An 8 mm square key must drive the scroll of a lathe chuck through this part, at up to 64 N m. All positions are distances from the chuck's axis, along the pinion.

The mating bevel wheel has 55 teeth, module 1.88 at 51.7 mm, a 25° pressure angle, and a face from 36 to 51.7 mm. At the large end its tooth gaps are 3.59 mm wide on the pitch line and 1.35 modules deep below it; its teeth stand 0.7 modules above it. The ratio is 5.5 to 1, and both cones meet on the chuck's axis.

Two bronze bores carry the part: 9 mm from 26 to 35.9, and 17 mm from 52 to 59.95, the latter fully closed only beyond 54.5. A flat wall at 60, with a 14.5 mm hole, takes the outward thrust; another at 25.9 takes the push of the key. The chuck's outside is at 63.5, and nothing may project. The teeth turn in a space 24 mm wide. We build 400 a year.

The ratio calls for 10 teeth. At their mean radius of 7.97 mm, 64 N m becomes 8.0 kN, so I choose case-hardened 16MnCr5, turned from bar, with milled teeth and ground journals.

The tooth tips reach 23.1 mm diameter, which just turns in the 24 mm space. A 15 mm neck after the teeth gives the tools room to run out before the 16.95 mm journal. That journal's shoulder bears on the wall round the key hole. The inner stub is 8.95 mm; half the force on the teeth, 8.0 / cos 25° / 2 = 4.4 kN, acting 5 mm from its shoulder, bends it to about 315 N/mm², and a 0.4 mm fillet eases the corner.

The socket is broached 8.1 mm square and 10 mm deep. An 8.2 mm pilot hole runs 1.5 mm deeper for the chips. The 13.5 mm outer end stands free in its hole and stops 1.5 mm inside the chuck. Behind the chamfered mouth, the wall at the socket's corners is only 1.35 mm, a weak spot.

The part in CadQuery (millimetres):

```python
"""Pinion."""

from math import acos, cos, degrees, pi, radians, sin, tan
import cadquery as cq

EDGE = 0.5
PLAY = 0.05  # of the journals and the outer thrust face
MODULE, PINION_TEETH, WHEEL_TEETH, PRESSURE = 1.88, 10, 55, 25
SHIFT = 0.25
PINION_ADD = 1.15
TOE = 36
HEEL = MODULE * WHEEL_TEETH / 2
PITCH_R = MODULE * PINION_TEETH / 2
TIP_R = PITCH_R + PINION_ADD * MODULE
TOOTH_W = MODULE * (pi / 2 + 2 * SHIFT * tan(radians(PRESSURE)))
PINION_END = 62
SOCKET_D = 13.5
SQUARE, SQUARE_R, SQUARE_MOUTH = 8.1, 0.8, 11.2
SQUARE_DEPTH, PILOT_D, PILOT_DEPTH = 10, 8.2, 11.5  # with chip room for the broach
JOURNAL_D, JOURNAL_X, JOURNAL_EDGE, NECK_D = 17, 53.5, 0.3, 15
STUB_D, STUB_END, STUB_FILLET = 9, 26, 0.4
FLAT_X = 60


def polar(r, angle):
    return r * cos(radians(angle)), r * sin(radians(angle))


def pinion_profile():
    """Radius and length of the pinion's blank: stub, tip cone, neck, journal and socket."""
    stub, journal, socket, shoulder = (STUB_D - PLAY) / 2, (JOURNAL_D - PLAY) / 2, SOCKET_D / 2, FLAT_X - PLAY
    return [(stub - EDGE, STUB_END), (stub, STUB_END + EDGE), (stub, TOE), (TIP_R * TOE / HEEL, TOE), (TIP_R, HEEL),
            (NECK_D / 2, HEEL), (NECK_D / 2, JOURNAL_X), (journal, JOURNAL_X), (journal, shoulder - JOURNAL_EDGE),
            (journal - JOURNAL_EDGE, shoulder), (socket, shoulder), (socket, PINION_END - EDGE), (socket - EDGE, PINION_END)]


a = radians(PRESSURE)
base = PITCH_R * cos(a)
half = pi / PINION_TEETH - TOOTH_W / 2 / PITCH_R - (tan(a) - a)  # half a gap, on the base circle
rolls = [acos(base / (TIP_R + 0.2)) * i / 5 for i in range(6)]
flank = [polar(base / cos(t), degrees(half + tan(t) - t)) for t in rolls]  # involute
root = base * (1 - sin(half)) / cos(half)  # bottom of the arc tangent to both flanks


def gap_outline(z):
    """Outline of a tooth gap at height z, tapering to the cone's apex at the origin."""
    k = z / HEEL
    left = [(x * k, y * k) for x, y in flank]
    right = [(x, -y) for x, y in left]
    return (
        cq.Workplane("XY", origin=(0, 0, z))
        .moveTo(*left[0])
        .spline(left[1:], includeCurrent=True)
        .threePointArc(((TIP_R + 0.2) * k, 0), right[-1])
        .spline(right[-2::-1], includeCurrent=True)
        .threePointArc((root * k, 0), left[0])
        .close()
        .val()
    )


gap = cq.Workplane(obj=cq.Solid.makeLoft([gap_outline(TOE - 1), gap_outline(HEEL + 1)], True))

pinion = (
    cq.Workplane("XZ")
    .polyline([(0, STUB_END), *pinion_profile(), (0, PINION_END)])
    .close()
    .revolve(360, (0, 0, 0), (0, 1, 0))
)
pinion = pinion.edges(
    cq.selectors.BoxSelector(
        (-STUB_D / 2 - 0.5, -STUB_D / 2 - 0.5, TOE - 0.1),
        (STUB_D / 2 + 0.5, STUB_D / 2 + 0.5, TOE + 0.1),
        boundingbox=True,
    )
).fillet(STUB_FILLET)

for i in range(PINION_TEETH):
    pinion = pinion.cut(gap.rotate((0, 0, 0), (0, 0, 1), (i + 0.5) * 360 / PINION_TEETH))

pinion = (
    pinion.faces(">Z")
    .workplane(origin=(0, 0, PINION_END))
    .cskHole(PILOT_D, SQUARE_MOUTH, 90, depth=PILOT_DEPTH)
)
socket = (
    cq.Workplane("XY", origin=(0, 0, PINION_END))
    .rect(SQUARE, SQUARE)
    .extrude(-SQUARE_DEPTH)
    .edges("|Z")
    .fillet(SQUARE_R)
)

result = pinion.cut(socket)
```
